- Softens the closing of a server slide.
- Datum: x forward from the mid-plane of a fixed steel tab, y outboard from the chassis's side.
- Tab: 1.2 mm thick, 16 mm wide, standing from a sheet at y 5.2 down to y 0.4. The bend at its root fills the front corner above y 4.0, with 1.2 mm inside radius.
- Moving stop: a face 18 mm wide, y 0.4 to 2.8 and curving away above. Closed and at rest it stands at x 10.15, just touching.
- Room: y 0 to 5.2, and back to x −4.6. The sheet that carries the stop lies at y 3.8 to 4.8 and, at rest, reaches back to x 7.4 on either side of a notch 21 mm wide.
- Blow: 17.5 kg at 0.25 m/s, 0.55 J, to be taken within about 5 mm.
- It must go on by hand and stay on.
- Indoors, some grease about; 50,000 a year.

Grease points to NBR, and the simplest hold is its own stretch. The block has a slot 14.5 mm long for the 16 mm tab, so it grips by about a tenth, with 2.5 mm of rubber behind the tab and 2.75 mm at each side.

From the tab's mid-plane to the nose is 10.15 mm, which puts the nose on the stop at rest and leaves 9.55 mm of rubber ahead of the tab for 5 mm of squeeze. The body is 4 mm thick and 20 mm wide. Over its last 4 mm the nose tapers to 2 mm, so the force builds up gently.

At rest the nose has 0.5 mm at each side in the stop's notch. Squeezed by 5 mm, from 9.55 to 4.55 mm, the rubber would swell to about 20 × √(9.55 / 4.55) = 29 mm wide if it were free, so its sides will bear on the notch's edges. Those must be free of burrs, and repeated closing on a rail has yet to show that they don't cut the rubber. If they do, the nose must be narrower and the rubber harder.

At the tab the block is only 3 mm thick, from y 0.9 to 3.9. That keeps it below the root bend, which starts at y 4.0; a sloping step clears the bend's inside. It is compression moulded, in a mould that parts at half thickness.

The model, in FreeCAD:

```python
"""Bumper. Stretched over the fixed tab, whose mid-plane is x 0, it reaches to the moving stop. Its nose is tapered to take up softly. The model's y 0 is the brief's y 0.9."""

import FreeCAD as App
import Part
from FreeCAD import Vector

OUTER_L = 570
OUTER_T = 1.2
MIDDLE_X, MIDDLE_L, MIDDLE_T = 2, 560, 1
CORNER_R = 0.6
OUTER_TAB_W = 16
OUTER_TAB_L = 6.4
MIDDLE_TAB_L = 4.75
BUMPER_W = 20
BUMPER_T = 4
BUMPER_TAPER = 1
BUMPER_WALL = 2.5
BUMPER_STRETCH = 1.5
OUTER_TAB_X, MIDDLE_TAB_X = OUTER_TAB_L - OUTER_L, MIDDLE_X - MIDDLE_L + MIDDLE_TAB_L
BUMPER_X = OUTER_TAB_X - 1.5 * OUTER_T

nose, tail, neck = MIDDLE_TAB_X - 2 * MIDDLE_T - BUMPER_X, -OUTER_T / 2 - BUMPER_WALL, BUMPER_T - BUMPER_TAPER
corners = [(tail, 0, CORNER_R), (nose - BUMPER_T, 0, 2), (nose, BUMPER_TAPER, CORNER_R), (nose, neck, CORNER_R), (nose - BUMPER_T, BUMPER_T, 2),
           (2 * OUTER_T, BUMPER_T, 2), (OUTER_T, neck, CORNER_R), (tail, neck, CORNER_R)]

points = [Vector(x, y, -BUMPER_W / 2) for x, y, r in corners]
bumper = Part.Face(Part.makePolygon(points + points[:1])).extrude(Vector(0, 0, BUMPER_W))
for x, y, r in corners:
    edge = min(bumper.Edges, key=lambda e: e.CenterOfMass.distanceToPoint(Vector(x, y, 0)))
    bumper = bumper.makeFillet(r, [edge])

slot_w = OUTER_TAB_W - BUMPER_STRETCH
slot = Part.makeBox(OUTER_T, BUMPER_T, slot_w, Vector(-OUTER_T / 2, 0, -slot_w / 2))
result = bumper.cut(slot)
Part.show(result)
```
